Body of a work light's head; it carries LEDs and battery and sheds about 7 W. Datum: middle of the tilt axis, X along it, Y up, Z forward.
- Lens: 96 × 60 mm with six ears of 6.2 mm radius, seated at Z 22; M4 at (±48, ±30.5) and (0, ±31). Its 2 mm sponge gasket is squeezed to 1.4.
- LED board: 85 × 48, back at Z 17.5; M3 at (±12.25, ±19). Two leads reach it at Y 19.5.
- Battery: 70 × 38 × 38, front at Z 11, behind 3.5 mm of foam.
- Rear cover: 90 × 57 flange at Z −16; M3 at (±41, ±25); seal line 78.2 × 51.2.
- Pivots: M6, faces at X ±56.5, 75 N each.
- Handle: flats at X ±52; M4 at Y 15, Z −1.5 and Y 19, Z −10.5.

Outdoors, IP65. 20,000 a year.

Heat decides the material: A380 aluminium, pressure die cast, which 20,000 a year justifies. The board lies on a 3 mm floor that is left bare of powder coat, and twelve fins above and twelve below carry the heat to air. They taper toward the back, so they draw with the battery room.

Six cast stops, 1.4 mm high, surround the lens screws and set the gasket's squeeze. All lens threads are blind. At the back the seal line runs on the wall round the battery room, inside the cover screws.

Pockets beside the room core out the thick cheeks and lie outside the seal, so the pivot and handle threads can break into them without a leak. About 8 mm of M6 thread remains at each pivot. Pivot and handle seats are cast with a few tenths of a millimetre of stock and milled, because they must be parallel and the die needs draft. The rim is bevelled and has twenty notches.

The model, in CadQuery:

```python
"""Housing."""

from math import copysign, radians, sqrt, tan

import cadquery as cq

CAST_DRAFT = 1.5
FRAME_W, FRAME_H, FRAME_R, FRAME_WALL = 115, 80, 10, 2.5
FRAME_BACK, FRAME_HOLLOW, RIM_Z = 9.5, 17.5, 27
BEVEL_H, BEVEL_ANGLE, BEVEL_R = 5, 58, 3
NOTCH_FLOOR, NOTCH_DEPTH, NOTCH_MOUTH, NOTCH_TIP, NOTCH_DRAFT = 20, 6.5, 9, 4, 5
TOP_NOTCHES, SIDE_NOTCHES = (-36, -23, -10.5, 10.5, 23, 36), (-20, -7, 7, 20)
TRAY_W, TRAY_H, TRAY_R, FLOOR_Z, FLOOR_T = 86.5, 49, 3, 17.5, 3
LUG_Y, LUG_W, LUG_H = 29.5, 9, 11  # behind the lens screws
FIN_COUNT, FIN_PITCH, FIN_T, FIN_DRAFT, FIN_SHOULDER = 12, 7.8, 3.6, 1.5, 5
BLOCK_W, BLOCK_H, BLOCK_R, BLOCK_BACK, BLOCK_DRAFT = 102, 58, 3, -16, 1
ROOM_W, ROOM_H, ROOM_R = 75, 48, 7
POCKET_X, POCKET_W, POCKET_H = 43.5, 5.6, 43
PACK_RIB_X, PACK_RIB_T, PACK_RIB_W, PACK_PLAY = 21, 3, 6, 0.5
LED_BOSS_D, LED_BOSS_H = 7, 3.5
LEAD_Y = 19.5
LEAD_SLOT = (10, 5)
PIVOT_FACE, PIVOT_BOSS_D = 56.5, 15
BAY_X, BAY_W, BAY_H = 46.5, 4.6, 14  # widens each pocket, to core the pivot boss
SEAT_Y, SEAT_W, SEAT_STOCK = 18.5, 14, 0.3
LENS_W, LENS_H, EAR_R, EAR_BLEND, LENS_PLAY = 96, 60, 6.2, 10, 0.3
LENS_SEAT = 22
LENS_SCREWS = [(x, side * y) for x, y in ((-48, 30.5), (0, 31), (48, 30.5)) for side in (1, -1)]
GASKET_T, GASKET_SQUEEZE, STOP_D = 2, 0.6, 7  # sponge, soft enough not to bow the lens between its screws
LED_PITCH_X = 24.5
LED_SCREWS = [(i * LED_PITCH_X / 2, j * 19) for i in (1, -1) for j in (1, -1)]
COVER_SCREWS = [(i * 41, j * 25) for i in (1, -1) for j in (1, -1)]
PACK_H = 38
TUBE_WALL = 1.5
HANDLE_SPAN = 107
HANDLE_Z = -6
HANDLE_SEAT = HANDLE_SPAN / 2 - TUBE_WALL
HANDLE_SCREWS = [(15, HANDLE_Z + 4.5), (19, HANDLE_Z - 4.5)]
TAP_DRILL = {3: 2.5, 4: 3.3, 6: 5}
LENS_THREAD, COVER_THREAD, RUN_OUT = 7.5, 6.5, 1.5


def facing(body, start, end):
    """Stand a body drawn upward from z = 0 on the height start, turned over if end lies below."""
    if end < start:
        body = body.rotate((0, 0, 0), (1, 0, 0), 180)
    return body.translate((0, 0, start))


def copies(body, places):
    """The body repeated at each point or location."""
    return cq.Workplane("XY").pushPoints(places).eachpoint(lambda loc: body.val().moved(loc))


def slab(w, h, r, start, end, draft=0, blend=0):
    """A rounded rectangle drawn from one height to another, narrowing by the draft; blend rounds its far edge."""
    outline = cq.Sketch().rect(w, h).vertices().fillet(r)
    part = cq.Workplane("XY").placeSketch(outline).extrude(abs(end - start), taper=draft)
    if blend:
        part = part.faces(">Z").edges().fillet(blend)
    return facing(part, start, end)


def post(d, start, end, draft=0):
    """A round post or pin from one height to another."""
    return facing(cq.Workplane("XY").circle(d / 2).extrude(abs(end - start), taper=draft), start, end)


def turned(*profile):
    """A body of revolution through (radius, height) corners."""
    return cq.Workplane("XZ").polyline(profile).close().revolve(360, (0, 0, 0), (0, 1, 0))


def tapped_hole(size, depth):
    """A blind thread below z = 0, with its run-out and the drill's point."""
    r, end = TAP_DRILL[size] / 2, -depth - RUN_OUT
    return turned((0, 0), (size / 2, 0), (size / 2, -depth), (r, -depth), (r, end), (0, end - 0.6 * r))


def lens_outline(grow=0):
    """The lens's edge, its six screw ears blended into the straight sides."""
    w, h = LENS_W / 2 + grow, LENS_H / 2 + grow
    reach = EAR_R + EAR_BLEND
    # The blends' centres lie on these two lines
    side, top = LENS_W / 2 + EAR_BLEND, LENS_H / 2 + EAR_BLEND
    (mid_x, mid_y), (ear_x, ear_y) = LENS_SCREWS[2], LENS_SCREWS[4]
    side_y = ear_y - sqrt(reach**2 - (side - ear_x) ** 2)
    top_x = ear_x - sqrt(reach**2 - (top - ear_y) ** 2)
    inner_x = mid_x + sqrt(reach**2 - (top - mid_y) ** 2)

    def joint(x, y, blend_x, blend_y):
        """Where an ear meets its blend."""
        part = (EAR_R + grow) / reach
        return (x + (blend_x - x) * part, y + (blend_y - y) * part)

    quarter = [
        (w, side_y),
        joint(ear_x, ear_y, side, side_y),
        joint(ear_x, ear_y, top_x, top),
        (top_x, h),
        (inner_x, h),
        joint(mid_x, mid_y, inner_x, top),
    ]
    half = quarter + [(-x, y) for x, y in reversed(quarter)]
    ring = half + [(-x, -y) for x, y in half]
    outline = cq.Workplane("XY").moveTo(*ring[-1])
    for i in range(0, len(ring), 4):
        outline = outline.lineTo(*ring[i])
        for point in ring[i + 1 : i + 4]:
            outline = outline.tangentArcPoint(point, relative=False)
    return outline.close()


def rim_notch():
    """One wedge-shaped notch, its mouth at the origin and its tip toward -Y."""
    corners = [
        (-NOTCH_TIP / 2, -NOTCH_DEPTH),
        (NOTCH_TIP / 2, -NOTCH_DEPTH),
        (NOTCH_MOUTH / 2, 0),
        (0, 3),
        (-NOTCH_MOUTH / 2, 0),
        (-NOTCH_TIP / 2, -NOTCH_DEPTH),
    ]
    wedge = cq.Sketch().polygon(corners).vertices("<Y").fillet(NOTCH_TIP / 2)
    notch = cq.Workplane("XY").placeSketch(wedge).extrude(RIM_Z - NOTCH_FLOOR + 1, taper=-NOTCH_DRAFT)
    return notch.translate((0, 0, NOTCH_FLOOR))


def cooling_fin():
    foot = ROOM_H / 2
    fin = (
        cq.Workplane("XY")
        .rect(FIN_T, FRAME_H / 2 - 0.3 - foot)
        .extrude(FRAME_HOLLOW - BLOCK_BACK, taper=FIN_DRAFT)
    )
    fin = facing(fin, FRAME_HOLLOW, BLOCK_BACK).translate((0, (foot + FRAME_H / 2 - 0.3) / 2, 0))
    shoulder = (
        cq.Workplane("YZ")
        .polyline([(FRAME_H / 2, FIN_SHOULDER + 0.5), (BLOCK_H / 2 - 1, BLOCK_BACK), (FRAME_H / 2, BLOCK_BACK)])
        .close()
        .extrude(FIN_T, both=True)
    )
    return fin.cut(shoulder)


def lead_slot():
    return slab(*LEAD_SLOT, 2, FLOOR_Z, FLOOR_Z - FLOOR_T, 2 * CAST_DRAFT).translate((0, LEAD_Y, 0))


def housing_casting():
    """The housing as it leaves the die, with stock on its side seats."""
    floor_back, gasket_z = FLOOR_Z - FLOOR_T, LENS_SEAT - GASKET_T + GASKET_SQUEEZE
    # Front frame, bevelled, notched and hollow from behind
    bevel_z = RIM_Z - BEVEL_H
    inset = (bevel_z - FRAME_BACK) * tan(radians(CAST_DRAFT))
    casting = slab(FRAME_W, FRAME_H, FRAME_R, FRAME_BACK, bevel_z, CAST_DRAFT)
    casting = casting.union(
        slab(FRAME_W - 2 * inset, FRAME_H - 2 * inset, FRAME_R - inset, bevel_z, RIM_Z, BEVEL_ANGLE)
    )
    casting = casting.edges().filter(lambda e: abs(e.Center().z - bevel_z) < 0.01).fillet(BEVEL_R)
    casting = casting.cut(
        slab(
            FRAME_W - 2 * FRAME_WALL,
            FRAME_H - 2 * FRAME_WALL,
            FRAME_R - FRAME_WALL,
            FRAME_BACK,
            FRAME_HOLLOW,
            2 * CAST_DRAFT,
            1,
        )
    )
    mouths = [
        cq.Location((x, side * FRAME_H / 2, 0), (0, 0, 1), 90 - 90 * side) for x in TOP_NOTCHES for side in (1, -1)
    ]
    mouths += [
        cq.Location((side * FRAME_W / 2, y, 0), (0, 0, 1), -90 * side) for y in SIDE_NOTCHES for side in (1, -1)
    ]
    casting = casting.cut(copies(rim_notch(), mouths))
    # Rear block, fins and screw bosses
    casting = casting.union(slab(BLOCK_W, BLOCK_H, BLOCK_R, FRAME_HOLLOW, BLOCK_BACK, BLOCK_DRAFT))
    fins = [
        cq.Location(((i - (FIN_COUNT - 1) / 2) * FIN_PITCH, 0, 0), (0, 0, 1), turn)
        for turn in (0, 180)
        for i in range(FIN_COUNT)
    ]
    casting = casting.union(copies(cooling_fin(), fins))
    lug = slab(LUG_W, LUG_H, 3.5, FRAME_HOLLOW, FRAME_BACK + 1, CAST_DRAFT)
    casting = casting.union(copies(lug, [(x, copysign(LUG_Y, y)) for x, y in LENS_SCREWS]))
    # Pivot bosses and handle seats
    boss_r = PIVOT_BOSS_D / 2
    boss_top = boss_r + FRAME_HOLLOW * tan(radians(CAST_DRAFT))
    pivots = (
        cq.Workplane("YZ")
        .moveTo(-boss_r, 0)
        .threePointArc((0, -boss_r), (boss_r, 0))
        .lineTo(boss_top, FRAME_HOLLOW)
        .lineTo(-boss_top, FRAME_HOLLOW)
        .close()
        .extrude(FRAME_W / 2, both=True)
        .intersect(slab(2 * (PIVOT_FACE + SEAT_STOCK + 0.4), BLOCK_H, 1, FRAME_HOLLOW, BLOCK_BACK, BLOCK_DRAFT))
    )
    casting = casting.union(pivots)
    seats = slab(2 * (HANDLE_SEAT + SEAT_STOCK), SEAT_W, 0.5, BLOCK_BACK, FRAME_HOLLOW, -BLOCK_DRAFT)
    casting = casting.union(seats.translate((0, SEAT_Y, 0)))
    # Battery room with its ribs, and the pockets beside it
    casting = casting.cut(slab(ROOM_W, ROOM_H, ROOM_R, BLOCK_BACK, floor_back, CAST_DRAFT, 1))
    pocket = slab(POCKET_W, POCKET_H, 2, BLOCK_BACK, floor_back, CAST_DRAFT, 1)
    casting = casting.cut(copies(pocket, [(-POCKET_X, 0), (POCKET_X, 0)]))
    bay = slab(BAY_W, BAY_H, 2, BLOCK_BACK, FRAME_HOLLOW, CAST_DRAFT, 1)
    casting = casting.cut(copies(bay, [(-BAY_X, 0), (BAY_X, 0)]))
    rib = slab(PACK_RIB_T, PACK_RIB_W, 1, floor_back, BLOCK_BACK + 10, CAST_DRAFT)
    rib_y = (PACK_H + PACK_PLAY + PACK_RIB_W) / 2
    casting = casting.union(copies(rib, [(i * PACK_RIB_X, j * rib_y) for i in (1, -1) for j in (1, -1)]))
    casting = casting.union(copies(post(LED_BOSS_D, floor_back, floor_back - LED_BOSS_H, CAST_DRAFT), LED_SCREWS))
    # Lens recess with six stops that limit the gasket's squeeze, and the LED tray
    recess = lens_outline(LENS_PLAY).extrude(RIM_Z - gasket_z + 1, taper=-2 * CAST_DRAFT)
    casting = casting.cut(recess.translate((0, 0, gasket_z)))
    casting = casting.union(copies(post(STOP_D, gasket_z, LENS_SEAT, CAST_DRAFT), LENS_SCREWS))
    casting = casting.cut(slab(TRAY_W, TRAY_H, TRAY_R, FLOOR_Z, LENS_SEAT, -2 * CAST_DRAFT))
    return casting.cut(lead_slot())


housing = housing_casting()
housing = housing.cut(copies(tapped_hole(4, LENS_THREAD), [(x, y, LENS_SEAT) for x, y in LENS_SCREWS]))
cover_hole = tapped_hole(3, COVER_THREAD).rotate((0, 0, 0), (1, 0, 0), 180)
housing = housing.cut(copies(cover_hole, [(x, y, BLOCK_BACK) for x, y in COVER_SCREWS]))
housing = housing.cut(copies(post(3, FLOOR_Z, FLOOR_Z - FLOOR_T - LED_BOSS_H), LED_SCREWS))
for side in (1, -1):
    for face, y, width in ((PIVOT_FACE, 0, PIVOT_BOSS_D), (HANDLE_SEAT, SEAT_Y, SEAT_W)):
        facing_cut = cq.Workplane("XY").box(1, width + 2, FRAME_BACK - BLOCK_BACK)
        housing = housing.cut(facing_cut.translate((side * (face + 0.5), y, (FRAME_BACK + BLOCK_BACK) / 2)))
    holes = (
        cq.Workplane("YZ", origin=(side * POCKET_X, 0, 0))
        .circle(6 / 2)
        .pushPoints(HANDLE_SCREWS)
        .circle(4 / 2)
        .extrude(side * (PIVOT_FACE - POCKET_X))
    )
    housing = housing.cut(holes)

result = housing
```
